A razor blade 0.23 to 0.30 mm thick lies in a pocket in the side of a cutter's hand lever, and this part holds it flat there; the cutting force itself goes into the lever behind the blade's spine. Measured from the axis of the single M2 countersunk screw (90°, head 4.48 mm), the pocket's roof is 10 mm up, its open lower side 3 mm down, its ends 20.6 mm out at the mouth with walls closing in by 5°, and the blade's face 3.85 mm deep; the lever supports the blade over 31 mm of length, from 3 mm below to 3 mm above the axis. The spine stands 0.35 mm proud from 4 mm up, two pegs 17.2 mm out stand 1 mm proud, nothing may project from the lever's flank, and 3,000 are needed yearly.

The plate should press only where the lever backs the blade. Its inner face therefore has a raised jaw, 31 mm long, opposite that support. The rest is set back 1.2 mm, which clears the spine by 0.85 mm and the pegs by 0.2.

It is 3.85 mm thick, flush with the flank over the thickest blade and 0.07 mm below it over the thinnest. The sides slope 5° like the pocket, leaving about 0.3 mm at each end. One screw cannot stop a plate from turning, so the pocket's walls do that. The lower edge ends just inside the lever's sole.

The sloping sides are also the draft for an A380 die casting, parted at the outer face. The countersunk hole is cast in, so that after tumbling and painting no machining is left. A plain 2.6 mm hole would run straight for 2.9 mm below the countersink, and a core without draft would seize in the aluminium. The hole therefore has 3° of draft per side, from 2.6 mm at the inner face to 2.9 mm where it meets the countersink. The 4.5 mm countersink takes the screw's head flush.

The part in OpenSCAD (millimetres):

```openscad
// Blade clamp. Lies flush in the far flank and bears opposite the land, clear of spine and pegs; the origin is the screw's hole in the outer face.

$fn = 96;

SKIRT_H = 25;
FOOT_H = 3;
DECK_Z = FOOT_H + SKIRT_H;
CORE_DRAFT = 3;
POCKET_DRAFT = 5;
PIN_Z = 41;
LEVER_W = 8;
BLADE_H = 19.5;
BLADE_T = 0.3;
BLADE_HOLE_Z = 9.5;
EDGE_Y = DECK_Z - PIN_Z;
LEDGE_Y = EDGE_Y + BLADE_H;
SCREW_Y = EDGE_Y + BLADE_HOLE_Z;
SEAT_Z = -BLADE_T / 2;
SEAT_L = 40.4;
SEAT_R = 0.7;
LAND_L = 31;
LAND_H = 6;
PLATE_PLAY = 0.25;
PLATE_RELIEF = 1.2;
PLATE_H = 12;  // the clamp ends just above the sole
PLATE_T = LEVER_W / 2 - SEAT_Z - BLADE_T;
SCREW_HOLE = 2.6;  // at the inner face
SINK_D = 4.5;
eps = 0.01;

// growth of each side from the inner face to the outer face
plate_flare = PLATE_T * tan(POCKET_DRAFT);

max_y = LEDGE_Y - PLATE_PLAY - SCREW_Y;

// the jaw runs from the plate's lower edge to the top of the land
jaw_min_y = max_y - plate_flare - PLATE_H;
jaw_max_y = LAND_H / 2;

module plate() {
    r = 2 * SEAT_R;
    x = SEAT_L / 2 - PLATE_PLAY - r;
    hull()
        for (x = [-x, x], y = [jaw_min_y + r, jaw_min_y + PLATE_H - r])
            translate([x, y, -PLATE_T])
                cylinder(h = PLATE_T, r1 = r, r2 = r + plate_flare);
}

// drafted block, open to the plate's lower edge
module jaw() {
    h = jaw_max_y - jaw_min_y + eps;
    translate([0, jaw_max_y - h / 2, -PLATE_T])
        linear_extrude(height = PLATE_T, scale = [1 + 2 * plate_flare / LAND_L, 1 + 2 * plate_flare / h])
            square([LAND_L, h], center = true);
}

// everything outward of the relief
module above_relief() {
    translate([0, 0, PLATE_RELIEF - PLATE_T])
        linear_extrude(height = PLATE_T)
            square([SEAT_L + 2, 2 * max_y + 2], center = true);
}

// hole and 90° countersink both narrow inward, so that their core draws from the outer face
module hole() {
    hole_flare = PLATE_T * tan(CORE_DRAFT);
    eps_flare = eps * tan(CORE_DRAFT);
    translate([0, 0, -PLATE_T - eps])
        cylinder(
            h = PLATE_T + 2 * eps,
            r1 = SCREW_HOLE / 2 - eps_flare,
            r2 = SCREW_HOLE / 2 + hole_flare + eps_flare
        );
}

module sink() {
    translate([0, 0, -SINK_D / 2])
        cylinder(h = SINK_D / 2 + eps, r1 = 0, r2 = SINK_D / 2 + eps);
}

module clamp() {
    difference() {
        intersection() {
            plate();
            union() {
                above_relief();
                jaw();
            }
        }
        hole();
        sink();
    }
}

clamp();
```
